- Carries the drive from one shaft to another in a robot's wrist, under an oil-filled cover.
- Both shafts have gears of module 2, 28 teeth, 14 mm wide. Their axes are 110 mm apart, and this part turns midway between them.
- It runs on a fixed pin with two ball bearings, 12 × 28 × 8 mm. Measured from the inner face of the mating gears' teeth, they lie from −2 to 6 mm and from 8 to 16 mm.
- The bearings must be held apart, and the part must not wander along the pin.
- Peak torque on either shaft is 28 N m, at up to 3,300 rpm, in both directions.
- No tooth grinding is available.
- One per robot, 300 a year.

Midway means 55 mm to each axis, so with module 2 the teeth of a pair add up to 55, and this gear has 27. An odd match to 28 also spreads the wear over all teeth.

Peak tooth force is 28 / 0.028 = 1.0 kN at each mesh. The two forces add up on the pin to 2 kN, or 1 kN a bearing.

The bearings press into 27.988 mm seats from both sides, against a rib 2 mm thick with a 24 mm hole. The rib touches only the outer rings and fixes the gear's place. As the bearings stand out 2 mm beyond the 14 mm teeth, 38 mm bosses go with them on each side.

It is turned, hobbed and case-hardened. The quench moves the bores by more than the 0.012 mm of the press fit, so the seats are left 0.2 mm small and hard-turned to 27.988 mm afterwards, running true to the teeth. Between seat and tooth roots 10.5 mm of steel remain.

The part in CadQuery (millimetres):

```python
"""Idler. The rib lies between its two bearings."""

import math
import cadquery as cq


def polar(r, angle):
    return r * math.cos(math.radians(angle)), r * math.sin(math.radians(angle))


SNUG = 0.012
BACKLASH = 0.04
IDLER = (2, 27, 14)  # module, teeth, width
IDLER_BEARINGS = (-2, 8)


def flank(module, teeth, r):
    """Half the angle of an involute tooth at radius r."""
    involute = lambda a: math.tan(a) - a
    base = module * teeth / 2 * math.cos(math.radians(20))
    return math.degrees((math.pi / 2 - BACKLASH / module) / teeth + involute(math.radians(20)) - involute(math.acos(min(base / r, 1))))


def geared(module, teeth, width):
    """A disc with involute teeth from z = 0 upward; one tooth lies on +x."""
    m, n = module, teeth
    root = m * (n / 2 - 1.25)
    foot = max(root + 0.2, m * n / 2 * math.cos(math.radians(20)))
    tip = m * (n / 2 + 1)
    radii = [foot + (tip - foot) * k / 4 for k in range(5)]
    half = [(root, flank(m, n, root) + 9 / n)] + [(r, flank(m, n, r)) for r in radii]

    rim = cq.Workplane("XY")
    for k in range(n):
        rising, falling = ([polar(r, k * 360 / n + s * angle) for r, angle in half] for s in (-1, 1))
        rim = rim.lineTo(*rising[0]) if k else rim.moveTo(*rising[0])
        rim = (
            rim.lineTo(*rising[1])
            .spline(rising[2:], includeCurrent=True)
            .lineTo(*falling[-1])
            .spline(falling[-2:0:-1], includeCurrent=True)
            .lineTo(*falling[0])
        )
    return rim.close().extrude(width)


(a, b), seat = IDLER_BEARINGS, (28 - SNUG) / 2

hub = cq.Workplane("XY", origin=(0, 0, a)).circle(19).extrude(b + 8 - a)
bore = cq.Workplane("XY", origin=(0, 0, a)).circle(12).extrude(b + 8 - a)
lower_seat = cq.Workplane("XY", origin=(0, 0, a)).circle(seat).extrude(8)
upper_seat = cq.Workplane("XY", origin=(0, 0, b)).circle(seat).extrude(8)

idler = (
    geared(*IDLER)
    .union(hub)
    .cut(bore)
    .cut(lower_seat)
    .cut(upper_seat)
    .faces("<Z or >Z")
    .edges()
    .chamfer(0.5)
)

result = idler
```
